A push-along toy is driven by two wheels with soft tyres, so 600,000 wheels are needed a year. On each side, with x measured from the toy's centre plane, the wheel is centred at x 20 on a 2 mm steel axle that is knurled where the wheel grips it and ends at x 21.1; a rib of the body stands beside the axle up to x 16.4. The elastomer tyre is 3.6 mm wide and 19.9 mm inside, with a groove 21.1 mm across at mid width, and needs about 2.5% of stretch to stay on. The wheel runs in a well from x 17 to 23 at the height of the tyre. It passes on up to 35 N mm from a brisk push and carries 50 N when a child leans on the toy.

The rim is 20.4 mm across, which stretches the tyre by 2.5%. A bead rising to 21.6 mm fills the tyre's groove and keeps it from walking off sideways. The mould parts on the bead, where the tyre hides the line and the gate.

Polypropylene is cheap and tough, and its hub can stretch over the axle without cracking. The bore is 1.92 mm, for 0.08 mm of interference. It is blind, so the axle stops on a 0.9 mm floor and no steel end shows.

The hub is 4.4 mm across and 5 mm long, 1 mm longer than the 4 mm rim. That gives more grip and still leaves 0.6 mm to the body's rib.

Solid plastic would sink and cool slowly. The wheel is a 1.2 mm disc with a thin rim, and five 1.2 mm spokes behind it carry load from rim to hub.

The part in CadQuery (millimetres):

```python
"""Drive wheel."""

import math
import cadquery as cq

RIB = 1.2
AXLE_D = 2
WHEEL_PRESS = 0.08
HUB_D = 4.4
HUB_FLOOR = 0.9
WEB = 1.2
RIM_D, WHEEL_W, WHEEL_HUB_L, SPOKES = 20.4, 4, 5, 5
BEAD_D, BEAD_W = 21.6, 1.4


def turned(profile):
    """A profile of (radius, height) points turned about the Z axis."""
    closed = [(0, profile[0][1]), *profile, (0, profile[-1][1])]
    return (
        cq.Workplane("XZ")
        .polyline(closed)
        .close()
        .revolve(360, (0, 0), (0, 1))
        .rotate((0, 0, 0), (0, 0, 1), 37)
    )


def blind_bore(d, mouth, floor):
    """A hole with a lead-in, whose floor stops its shaft."""
    lead = math.copysign(0.2, floor - mouth)
    return turned([(d / 2 + 0.2, mouth), (d / 2, mouth + lead), (d / 2, floor)])


def make_drive_wheel():
    """The outer face is at z = 0; the traction ring's groove sits on the bead."""
    r, hub, mid = RIM_D / 2, HUB_D / 2, WHEEL_W / 2
    wheel = turned([
        (r - 0.2, 0), (r, 0.2),
        (r, mid - BEAD_W / 2), (BEAD_D / 2, mid - 0.2), (BEAD_D / 2, mid + 0.2), (r, mid + BEAD_W / 2),
        (r, WHEEL_W), (r - WEB + 0.1, WHEEL_W),
        (r - WEB, WEB), (hub + 0.1, WEB), (hub, WHEEL_HUB_L),
    ])
    spokes = (
        cq.Workplane("XY")
        .workplane(offset=WEB)
        .polarArray((r - WEB + hub) / 2, 0, 360, SPOKES)
        .rect(r - WEB - hub + 0.8, RIB)
        .extrude(WHEEL_W - WEB - 0.4)
    )
    return wheel.union(spokes).cut(blind_bore(AXLE_D - WHEEL_PRESS, WHEEL_HUB_L, HUB_FLOOR))


result = make_drive_wheel()
```
